- Closes the back of a robot arm's joint over its electronics, and comes off for service.
- Datum: the joint's axis, where it meets the plane of the housing's rim. The housing is Ø118 with a 5 mm wall. Its rim slopes 14° and is highest at 0°.
- A 1.5 mm foam gasket lies on the rim and wants squeezing to 1 mm.
- Three supports with M4 threads stand at radius 47.5 mm, at 60°, 180° and 300°. Their tops are level, 21.4 mm above the datum.
- Wires loop up to 29.7 mm above the datum.
- M4 × 16 button screws with sealing washers hold it.
- Rain, latex and light knocks.
- 60 a year.

Sixty a year don't repay a mould, and the slanted rim costs nothing extra in a printer, so the cap is sintered in PA12 and dyed.

It is a cup of Ø118.6 with 2.5 mm walls, a hair over the housing. Its ceiling lies 30.5 mm above the datum, just clear of the wires. The open edge is cut parallel to the rim and 1 mm from it, which gives the gasket its squeeze.

The supports, not the gasket, take the screws' force. Three hollow posts of Ø12 reach down from the ceiling and stand on them. Each has a 9 mm well that sinks the screw head and its washer, over a 4 mm floor.

A round bead 1.2 mm proud stiffens the open edge. The top edge is rounded to 5 mm, and the top has a shallow raised field.

The part in CadQuery (millimetres):

```python
"""Large cap. Heights count from the joint's other end: the brief's datum lies at z = 107."""

from math import cos, radians, sin
import cadquery as cq

WALL_PLATE = 4.76
CLEAR = {2: 2.4, 2.5: 2.9, 3: 3.4, 4: 4.5, 5: 5.5, 6: 6.6, 8: 9, 10: 11}
LARGE = dict(d=118, top=140, rim=107, wall=5, screw=4, plate=90, post_r=47.5, post=20)
RIM_SLANT = 14
CAP_WALL = 2.5
BOARD = 1.6
POST_ANGLES = (60, 180, 300)
CAP_GAP = 1
TOP_POST = 12
CAP_BEAD = 1.2
CAP_FIELD = (82, 70, 1.5)


def polar(r, angle):
    return r * cos(radians(angle)), r * sin(radians(angle))


def turned(*points):
    """A turned piece, from half its section through (radius, z)."""
    return cq.Workplane("XZ").polyline(points).close().revolve(360, (0, 0, 0), (0, 1, 0))


def rods(d, z0, z1, spots=((0, 0),)):
    return cq.Workplane("XY", origin=(0, 0, z0)).pushPoints(spots).circle(d / 2).extrude(z1 - z0)


def rim_of(j):
    slant = radians(RIM_SLANT)
    return cq.Plane(origin=(0, 0, j["rim"]), xDir=(cos(slant), 0, sin(slant)), normal=(-sin(slant), 0, cos(slant)))


def post_holes(j):
    return [polar(j["post_r"], a) for a in POST_ANGLES]


def cap_level(j):
    return j["plate"] + j["post"] + BOARD + TOP_POST + WALL_PLATE


def cap_seat(j):
    return cap_level(j) + 4


j = LARGE

d, low, top, rim = j["d"] + 0.6, j["rim"] - j["d"] / 4, j["top"], rim_of(j)
above_bead = cq.Workplane(rim).workplane(offset=j["wall"] - 0.5).rect(300, 300).extrude(150)
below_rim = cq.Workplane(rim).workplane(offset=CAP_GAP).rect(300, 300).extrude(-150)

bead = (
    rods(d + 2 * CAP_BEAD, low, top)
    .cut(above_bead)
    .edges().filter(lambda e: e.geomType() == "ELLIPSE")
    .fillet(1.5 * CAP_BEAD)
)

field = turned(
    (0, top),
    (CAP_FIELD[0] / 2, top),
    (CAP_FIELD[1] / 2, top + CAP_FIELD[2]),
    (0, top + CAP_FIELD[2]),
)

inner_r, ceiling = d / 2 - CAP_WALL, top - CAP_WALL
hollow = turned((0, low), (inner_r, low), (inner_r, ceiling - 2), (inner_r - 2, ceiling), (0, ceiling))

cap = (
    rods(d, low, top)
    .edges(">Z").fillet(j["wall"])
    .union(bead)
    .union(field)
    .cut(hollow)
    .cut(below_rim)
    .union(rods(2 * j["screw"] + 4, cap_level(j), ceiling, post_holes(j)))
    .cut(rods(CLEAR[j["screw"]], cap_level(j), top, post_holes(j)))
    .cut(rods(2 * j["screw"] + 1, cap_seat(j), top, post_holes(j)))
)

result = cap
```
